The push handle at the back of our robot is a 20 mm round bar with an M8 thread in each end. Each end needs a piece that joins it to the frame: two per machine, 2,000 a year.

On each side the frame offers two round posts, 18 mm across, one 64 mm above the other, with an M8 thread in their flat ends. These ends lie in one upright plane, 1 mm outside the plastic rear cover. The bar meets your part midway between the posts and square to that plane. Behind the bar's end the cover has a 21 mm hole.

The grip lies 94 mm behind the posts' ends. People push the machine by it, and now and then somebody leans or steps on it: take 300 N downward, all on one side. It's in plain view, and hands touch it.

Three M8 screws in a row call for a flat plate. The outer two fix it to the posts from behind, and the middle one comes from the front and pulls the bar against it, with its head in the cover's hole. So the plate has three 9 mm holes, 32 mm apart.

The foot on the handle sets the thickness. With 5 mm of plate, 300 N acts 89 mm behind its face and twists it with 27 N m. The posts share this as a couple, so the plate's middle bends with half of it, 13.4 N m. Across the hole 21 mm of width is left, which gives 153 MPa; mild steel yields at 235.

At 30 mm wide the plate covers the 18 mm posts with 6 mm to spare all round. Its ends are half circles about the outer holes, so it is 94 mm long and has no corner to catch a sleeve. It is laser-cut, tumbled to break the edges, and powder-coated.

CAD program (build123d, mm):

```python
"""Handle foot, drawn lying flat: on the robot x points up and z rearward, and z = 0 lies on the posts' ends."""

from build123d import *

UNDER = (Align.CENTER, Align.CENTER, Align.MAX)
CLEAR = {3: 3.4, 4: 4.5, 5: 5.5, 6: 6.6, 8: 9, 10: 10.5}  # clearance holes, ISO 273
PLATE = 5
HANDLE_FOOT = (94, 30)
HANDLE_PITCH = 64


def rounded(width, height, radius=None):
    """A rectangle with round corners, or with round ends if no radius is given."""
    with BuildSketch() as shape:
        if radius:
            RectangleRounded(width, height, radius)
        elif width == height:
            Circle(width / 2)
        else:
            SlotOverall(width, height)
    return shape.face()


def bore(places, diameter, depth):
    """Cuts a hole down the z axis of each place into the piece that is being built."""
    with Locations(*places):
        Cylinder(diameter / 2, depth, align=UNDER, mode=Mode.SUBTRACT)


with BuildPart() as foot:
    extrude(rounded(*HANDLE_FOOT), PLATE)
    bore([Pos(k * HANDLE_PITCH / 2, 0, PLATE) for k in (-1, 0, 1)], CLEAR[8], PLATE)

result = foot.part
```
